Two large sandwich walls of a satellite carry its electronics and radiate their heat. Each face of a wall is made of two sheets that meet at a joint. Design the upper sheet for both faces of both walls.

- Area: 3,400 mm long, 485 mm high. Datum: middle of the lower edge, x along, z up.
- A strip behind the joint laps the lowest 50 mm.
- M5 screws through the wall: at z 30, every 75 mm from x −1,500 to 1,500 except 375 and 1,200; at x −1,686.5, z 37.5, 112.5 and 300; at x 1,686.5, z 100 and 300; at z 475.5, x −1,100, −400, 300 and 1,000.
- M6 inserts: x −1,570 and 1,660 at z 419 and 463, used on one wall; x 1,490 and 1,610 at z 390, used on the other.
- Core: 25.4 mm honeycomb.
- 8 a year.

Two walls with two faces could mean four drawings. The fastener positions do not clash, so I put all of them in one sheet: 48 holes of 5.5 mm for the M5 screws and six of 6.6 mm for the M6 inserts. A few holes then lie over inserts that one wall does not use, which costs almost nothing. In return any sheet fits any face, and a spare covers all four places.

The material is 0.76 mm 6061-T6, stiff enough once bonded to the core and a good conductor along the wall. One sheet weighs 3.4 kg.

The lower edge is straight and simply butts at the joint; the strip behind it carries the load across. The row at z 30 passes through that strip, so the screws also clamp the lap. Laser cutting makes outline and holes in one setting, and paint gives the surface that radiates. It goes on only after bonding: the side toward the core must stay bare for the adhesive, and which side that is differs from place to place.

The part in CadQuery (millimetres):

```python
"""Radiator upper skin: x along, y up. The origin lies 900 below the brief's datum, so the lower edge is at y = 900."""

import cadquery as cq

BUS_X = 1700
BUS_TOP = 1385
SKIN, CORE = 0.76, 25.4
WALL = CORE + 2 * SKIN
SIDE_Z = 930  # the row of screws 30 above the joint
SPLICE_Z = 900
SCREW_PITCH = 75
HEAT_PIPE_GAPS = (375, 1200)  # no screws where the short heat pipes cross the row
ROW_X = [x for x in range(-1500, 1501, SCREW_PITCH) if x not in HEAT_PIPE_GAPS]
FORE, AFT = -1, 1
COLUMN_Z = {FORE: [12.5 * SCREW_PITCH, 13.5 * SCREW_PITCH, 1200], AFT: [1000, 1200]}
BLANKET = 2
BATTEN = 19.05
BATTEN_X = (-1100, -400, 300, 1000)
POST_LAP = 90
POST_X = (-1570, 1660)
POST_SCREWS = (22, 66)
POST_Z = BUS_TOP + BLANKET - POST_LAP
POD_SCREWS = 120
TOP_POD_X, TOP_POD_Z = 1550, 1290
CLEAR = {5: 5.5, 6: 6.6}

ROW_SCREWS = [(x, SIDE_Z) for x in ROW_X]
END_SCREWS = [(end * (BUS_X - WALL / 2), z) for end, column in COLUMN_Z.items() for z in column]
BATTEN_SCREWS = [(x, BUS_TOP - BATTEN / 2) for x in BATTEN_X]
WALL_SCREWS = ROW_SCREWS + END_SCREWS + BATTEN_SCREWS
POST_HOLES = [(x, POST_Z + z) for x in POST_X for z in POST_SCREWS]
POD_HOLES = [(TOP_POD_X + s * POD_SCREWS / 2, TOP_POD_Z) for s in (-1, 1)]

result = (
    cq.Workplane("XY")
    .moveTo(0, (SPLICE_Z + BUS_TOP) / 2)
    .rect(2 * BUS_X, BUS_TOP - SPLICE_Z)
    .extrude(SKIN)
    .pushPoints(WALL_SCREWS)
    .circle(CLEAR[5] / 2)
    .cutBlind(SKIN)
    .pushPoints(POST_HOLES + POD_HOLES)
    .circle(CLEAR[6] / 2)
    .cutBlind(SKIN)
)
```
